On the column of our crystal puller, vertical lift shafts of 100 mm slide in bronze bushes. The bushes are balls, 140 mm across and 70 mm high, so that they can follow a bent shaft. Design the bracket that holds such a bush. It must let the bush in and out in one piece, and bring grease to it.

The column's pad is 170 mm behind the shaft's axis, 280 mm wide and 130 mm high. It has four M16 threads, 108 mm either side of the axis and 54 mm apart in height.

Under some brackets hangs a bronze key block, held by two M10 screws 45 mm either side of the axis and 90 mm toward the pad.

The shaft presses sideways with up to 20 kN. In one place a hydraulic cylinder stands in the bush instead and pushes down with 40 kN. Indoors, greased monthly. Five per machine, all alike: 1,000 a year.

A ball can only be held by a seat that closes round it, so the bush needs a way in. The seat is a 140 mm sphere between mouths of 122 mm. From above, a slot of 72 x 142 mm lets the bush down on edge; then it is turned flat. The slot stops at mid-height, so the lower half of the seat stays whole. That half carries the cylinder: 40 kN on a ring of 3,700 mm² is 11 MPa.

The same thrust tips the bracket off its pad with 40 kN x 170 mm = 6.8 kN m. The body is 110 mm high, which puts the upper screws 82 mm above its lower edge. They take about 41 kN each, or 264 MPa in an M16.

S355 plate is flame-cut to the outline, with a foot 260 mm wide and 30 mm thick. The seat is turned; slot and foot are milled. Round the ball 15 mm of wall remains, and 9 mm at the slot's corners. A grease hole enters at mid-height, and three 9 mm holes hold the part down on the mill.

The model, in build123d:

```python
"""Lower guide."""

from build123d import *

CLEAR = {4: 4.5, 6: 6.6, 8: 9, 10: 11, 12: 13.5, 16: 17.5, 20: 22, 24: 26}
CENTRE = ((0, 0),)


def grid(us, vs):
    return [(u, v) for u in us for v in vs]


def both(size, middle=0):
    return middle - size, middle + size


PIVOT_OFF, PAD_T = 200, 30  # lift shafts from the column's faces
PAD_Y = PIVOT_OFF - PAD_T
HUB_H = 110
BALL_D = 140
BALL_W = 70
GUIDE_MOUTH = 122
GUIDE_SCREWS = grid(both(108), (28, 82))
GUIDE_FIXING = [*grid(both(68), [55]), (0, 150)]  # holes that hold it down on the mill
GUIDE_KEY_SCREWS = grid(both(45), [90])
GUIDE_R = 85


def prism(sketch, a, b, axis="Z", mode=Mode.ADD):
    """Extrudes a sketch from a to b along an axis. It is drawn in (y, z) for X, (x, z) for Y and (x, y) for Z."""
    plane = {"X": Plane.YZ.offset(a), "Y": Plane.XZ.offset(-b), "Z": Plane.XY.offset(a)}[axis]
    extrude(plane * sketch, b - a, dir=plane.z_dir, mode=mode)


def outline(*corners):
    """A polygon; a third number rounds that corner."""
    points = [c[:2] for c in corners]
    clockwise = sum(p[0] * q[1] - q[0] * p[1] for p, q in zip(points, points[1:] + points[:1])) < 0
    with BuildSketch(mode=Mode.PRIVATE) as sketch:
        Polygon(*(points[::-1] if clockwise else points), align=None)
        for u, v, radius in (c for c in corners if len(c) == 3):
            fillet(sketch.vertices().sort_by_distance((u, v, 0))[0], radius)
    return sketch.sketch


def oblong(u0, u1, v0, v1, r=0):
    with BuildSketch(mode=Mode.PRIVATE) as sketch:
        with Locations(((u0 + u1) / 2, (v0 + v1) / 2)):
            Rectangle(u1 - u0, v1 - v0)
        if r:
            fillet(sketch.vertices(), r)
    return sketch.sketch


def boss(d, a, b, at=CENTRE, axis="Z", mode=Mode.ADD):
    with BuildSketch(mode=Mode.PRIVATE) as sketch:
        with Locations(*at):
            Circle(d / 2)
    prism(sketch.sketch, a, b, axis, mode)


def bore(d, a, b, at=CENTRE, axis="Z"):
    boss(d, a, b, at, axis, Mode.SUBTRACT)


def ball(d, z, mode=Mode.ADD):
    with Locations((0, 0, z)):
        Sphere(d / 2, mode=mode)


def grease_way(r):
    """Takes a grease nipple on the -x side of a bush's housing."""
    bore(6, -r, 12 - r, [(0, HUB_H / 2)], "X")
    bore(5, -r, 0, [(0, HUB_H / 2)], "X")


def entry_slot(inset=0):
    """A guide's bush goes down it on edge, and is then turned flat."""
    return oblong(*both(BALL_W / 2 + 1 - inset), *both(BALL_D / 2 + 1 - inset), 11 - inset)


r, foot = GUIDE_R, PAD_Y - 30
with BuildPart() as part:
    prism(outline((-r, 0), (r, 0), (r, foot, 10), (130, foot), (130, PAD_Y), (-130, PAD_Y), (-130, foot), (-r, foot, 10)), 0, HUB_H)
    boss(2 * r, 0, HUB_H)
    bore(GUIDE_MOUTH, 0, HUB_H)
    ball(BALL_D, HUB_H / 2, Mode.SUBTRACT)
    prism(entry_slot(), HUB_H / 2, HUB_H, mode=Mode.SUBTRACT)
    bore(CLEAR[16], foot, PAD_Y, GUIDE_SCREWS, "Y")
    bore(10, 0, 28, GUIDE_KEY_SCREWS)
    bore(CLEAR[8], 0, HUB_H, GUIDE_FIXING)
    grease_way(r)

result = part.part
```
